A lift-out bin collects used pipette tips and leftover liquid. Its front and two ends already exist as one U-shaped shell of 1 mm stainless sheet. Your part closes the rest, watertight.

Put the origin at the bin's outer front left bottom corner. The shell is 200 wide and its ends run back to a depth of 97. Its two upright front corners are bent to an outside radius of 2. Its lower edge is at height 1 and its upper edge at 280. The lower rear corner of each end is cut off by 1 x 1, to clear a bend.

The bin passes through an opening of 203 by 101, with corners of radius 4.2, and stands on a flat floor. Full, it holds about 5 kg. Users lift it by slots in the shell's ends, empty it, and wipe it with disinfectant or bleach. Edges must line up with the shell. 300 a year are needed.

The shell lacks a bottom and a back. Making both from one bent sheet replaces the 200 mm seam along the rear bottom edge by a bend, which cannot leak.

I use 304 stainless, 1 mm thick: it welds to the shell's equal sheet and resists wet waste. Bleach pits it if left on, so users must rinse the bin with water after each wipe with bleach. The blank is laser-cut and bent once to an L. The bottom is 200 by 98 and the back rises to 280, level with the shell's upper edge. The shell stands on the bottom at height 1 and butts against the back at depth 97.

The inside bend radius is 1, which fits the corners cut from the shell's ends. At 200 by 98 overall, the bin passes the opening with 1.5 to spare on each side, and 0.4 at its square rear corners.

The bottom's two front corners are rounded to a radius of 2 in the blank, flush with the shell's. Square ones would stand out 0.8 past the shell's, where they can cut a hand or a glove. For the same reason, all edges of the blank are deburred before it is bent.

The remaining seams run along the front, the two ends and the two rear corners, where a torch can reach from outside. After welding, the seams are pickled to take off their heat tint, and the bin is passivated to restore its resistance there.

The model, in FreeCAD:

```python
"""Waste bin back, with the bottom. It is drawn at its place in the machine: the bin's outer front left bottom corner lies at (310, -249, 45), with X to the right, Y to the rear and Z up."""

import math
import FreeCAD as App
import Part
from FreeCAD import Vector

UNDER = 40
SHEET = 2
BASE_Z = UNDER + SHEET
HEAD_X, HEAD_Y = -395, -200
COLUMN_PITCH, ROW_PITCH = 155, 110
BIN_L, BIN_W, BIN_T, BIN_TOP, BIN_SHIFT = 200, 98, 1, 325, 30  # holds 4.7 litres below its finger slots
WELL_Z = BASE_Z + 2
BIN_Z = WELL_Z + BIN_T
SIDES = (-1, 1)


def both(half, *middles):
    return [m + s * half for m in middles or [0] for s in SIDES]


def station(column, row):
    return HEAD_X + column * COLUMN_PITCH, HEAD_Y + row * ROW_PITCH


WASTE_AT = station(5, 0)
BIN_X, BIN_Y = both(BIN_L / 2, WASTE_AT[0] + BIN_SHIFT), both(BIN_W / 2, WASTE_AT[1])


def spot(y, z):
    return Vector(BIN_X[0], y, z)


def bend(radius):
    """A quarter arc about the bend's centre, from the bottom to the back."""
    y, z = BIN_Y[1] - 2 * BIN_T, BIN_Z + 2 * BIN_T
    reach = radius * math.sqrt(0.5)
    return Part.Arc(spot(y, z - radius), spot(y + reach, z - reach), spot(y + radius, z)).toShape()


outer, inner = bend(2 * BIN_T), bend(BIN_T)
back = Part.makePolygon([
    outer.Vertexes[-1].Point,
    spot(BIN_Y[1], BIN_TOP),
    spot(BIN_Y[1] - BIN_T, BIN_TOP),
    inner.Vertexes[-1].Point,
])
bottom = Part.makePolygon([
    inner.Vertexes[0].Point,
    spot(BIN_Y[0], BIN_Z + BIN_T),
    spot(BIN_Y[0], BIN_Z),
    outer.Vertexes[0].Point,
])
profile = Part.Wire([outer] + back.Edges + [inner] + bottom.Edges)
sheet = Part.Face(profile).extrude(Vector(BIN_L, 0, 0))

# the bottom's front corners, flush with the shell's bends
corners = [e for e in sheet.Edges if e.BoundBox.YMax < BIN_Y[0] + 0.01 and e.BoundBox.ZLength > BIN_T / 2]
result = sheet.makeFillet(2 * BIN_T, corners)
Part.show(result)
```
